A pool robot's TPU track is toothed inside and has lugs outside. This idler presses on the lugs to bend the track round its drive pulley.

- Datum: the robot's mid-plane, distances outward in mm.
- Track: 23 wide, from 162 to 185. Lugs are 5 high and about 21 apart. Their tips must be held 16 from the idler's axis, for which the track's length is set; the track bends by about 80° here.
- Bearing: a stainless 6000, 26 outside diameter, from 169.5 to 177.5, on a fixed post. A spacer of 14.3 diameter clamps its inner ring from outside.
- Load: 220 N when the track is jammed, about 40 N at rest. Speed about 70 rpm.
- Water with sand, chlorine and salt.
- The bearing goes in by hand from the outer side, and must not walk out.
- 12,000 a year.

The lugs follow each other by about 53 degrees round this pulley, so with 80 degrees of bend one or two always bear on it. A smooth drum is therefore enough, and has no grooves to hold sand. Its radius is 16 mm in the middle and 15.85 mm at the edges, a slight crown that also gives the mould its draft from both sides.

Round the 26 mm bearing this leaves a 3 mm wall of acetal. The drum covers the track's whole width, from 162 to 185.

The bearing seats with a slight squeeze, in a bore of 25.96 mm, against a shoulder on the inner side. Two barbs, 7 mm wide, snap 0.5 mm over its outer face and keep it in. The mould forms their undersides through two openings in the shoulder, so it needs no slides. It is injection moulded.

The model, in CadQuery:

```python
"""Guide pulley."""

import math
import cadquery as cq

SHUT_OFF = 3.2
TRACK_IN = 162
TRACK_OUT = 185
GUIDE_R = 16
BARB_W = 7
BEARING_Y = 169.5


def tan(degrees):
    return math.tan(math.radians(degrees))


def turned(*profile):
    """A body of revolution about z."""
    return cq.Workplane("XZ").polyline(profile).close().revolve(360, (0, 0, 0), (0, 1, 0))


def guide_windows():
    """The steel that forms the underside of the guide pulley's two barbs; it leans on the three sides where it shuts on the core."""
    low, high = BEARING_Y - 2, BEARING_Y + 8.1
    lean = (high - low) * tan(SHUT_OFF)
    rib = (
        cq.Workplane("XY", origin=(0, 0, low))
        .rect(BARB_W + 0.4 + 2 * lean, 2 * GUIDE_R)
        .workplane(offset=high - low)
        .rect(BARB_W + 0.4, 2 * GUIDE_R - 2 * lean)
        .loft(ruled=True)
    )
    return turned((10, low), (13.17, low), (13.05, high), (10 + lean, high)).intersect(rib)


a, b, seat, barb = TRACK_IN, TRACK_OUT, 12.98, BEARING_Y + 8.1

barbs = turned(
    (seat - 0.5, barb), (14, barb), (14, barb + 3), (13.2, barb + 3), (seat - 0.5, barb + 0.6)
).intersect(
    cq.Workplane("XY", origin=(0, 0, a)).box(BARB_W, 2 * GUIDE_R, b - a, centered=(True, True, False))
)

result = (
    turned(
        (13.3, a), (GUIDE_R - 0.15, a), (GUIDE_R, (a + b) / 2), (GUIDE_R - 0.15, b), (13.8, b), (13.2, b - 0.6),
        (13.1, BEARING_Y + 8.5), (seat, BEARING_Y + 8), (seat, BEARING_Y), (11, BEARING_Y), (11, BEARING_Y - 2), (13.2, BEARING_Y - 2),
    )
    .cut(guide_windows())
    .union(barbs)
)
```
